A screw feeder stands on a shelf beside a desktop robot, and this post carries the shelf on the base's side. Datum: the vertical plane in which the robot's bit travels, at deck height.
- The base's side is flat and reaches from deck height to 112 mm below. It has M6 threads 36 mm below deck height, 45 mm to each side of the plane.
- The shelf is 8 mm thick and 140 mm deep, with its underside 23 mm above the deck. It is screwed down at 0 and ±52 mm.
- Two gussets, 8 mm thick, stand on the post's outer face at ±64 mm, with M4 threads 7 and 20 mm below the shelf.
- The bit cannot move out of its plane, so the feeder must be adjustable by about 1 mm across it.
- Load: 2.7 kg of feeder, almost above the post, and 100 N from someone leaning on the shelf 95 mm out from the base.
- 300 yearly.

The post is a plain upright plate, laser-cut from 8 mm 6061 and then drilled and tapped. It is 140 mm long, as deep as the shelf, and 71 mm high, so that it overlaps the base's side by 48 mm.

Its two holes for the M6 screws are 8.5 mm wide. That lets the post shift 1.25 mm each way before tightening, which puts the feeder's pick point under the bit's path; washers cover the holes.

The gussets' M4 screws come from the inner face and are countersunk. The lower pair reaches below deck height, where the post lies against the base, so the heads must be flush. Three M4 threads in the top edge take the shelf.

Leaning on the shelf makes 100 x 95 = 9,500 N mm. At the bolt holes 123 mm of width is left, which gives 7 MPa. The post tips over its lower edge, 12 mm below the screws, so each is pulled with about 400 N.

CAD program (CadQuery, mm):

```python
"""Shelf post. x = 0 is the face against the base's side, and y = 0 the bit's plane; z is the height from the bench, with the deck at 130."""

from math import radians, tan
import cadquery as cq

PITCH = {3: 0.5, 4: 0.7, 5: 0.8, 6: 1, 8: 1.25}
TAP_DRILL = {3: 2.5, 4: 3.3, 5: 4.2, 6: 5, 8: 6.8}
CLEARANCE = {3: 3.4, 4: 4.5, 5: 5.5, 6: 6.6, 8: 9}  # ISO 273, medium
FLAT_HEAD = 2.24  # head of ISO 10642 over its thread
WEBS = (40, 94)
SHELF_D = 140
SHELF_T = 8
SHELF_TOP = 161
POST_BOTTOM, POST_SCREW, SHELF_SCREWS = 82, 45, (-52, 0, 52)
POST_HOLE = 8.5
GUSSET_AT = 64
GUSSET_SCREWS = (7, 20)


def tapped(size, engaged):
    """A blind thread for a screw that goes so far in."""
    thread = engaged + 2 * PITCH[size]
    drill = TAP_DRILL[size]
    depth = thread + 2 * PITCH[size]
    # The end of a blind hole, as a 118 degree drill leaves it.
    tip = depth + drill / 2 / tan(radians(59))
    return (
        cq.Workplane("XZ")
        .polyline(
            [
                (0, 0),
                (size / 2, 0),
                (size / 2, -thread),
                (drill / 2, -thread),
                (drill / 2, -depth),
                (0, -tip),
            ]
        )
        .close()
        .revolve(360, (0, 0), (0, 1))
        .val()
    )


SHELF_UNDER = SHELF_TOP - SHELF_T
GUSSET_HOLES = [(SHELF_UNDER - z, y) for y in (-GUSSET_AT, GUSSET_AT) for z in GUSSET_SCREWS]

thread = tapped(4, 8)
shelf_holes = (
    cq.Workplane("XY", origin=(SHELF_T / 2, 0, SHELF_UNDER))
    .pushPoints([(0, y) for y in SHELF_SCREWS])
    .eachpoint(lambda loc: thread.moved(loc), useLocalCoordinates=True)
)

result = (
    cq.Workplane("XY", origin=(0, 0, POST_BOTTOM))
    .box(SHELF_T, SHELF_D, SHELF_UNDER - POST_BOTTOM, centered=(False, True, False))
    .copyWorkplane(cq.Workplane("YZ", origin=(SHELF_T, 0, 0)))
    .pushPoints([(y, WEBS[1]) for y in (-POST_SCREW, POST_SCREW)])
    .hole(POST_HOLE)
    .copyWorkplane(cq.Workplane("ZY"))
    .pushPoints(GUSSET_HOLES)
    .cskHole(CLEARANCE[4], FLAT_HEAD * 4, 90)
    .cut(shelf_holes)
)
```
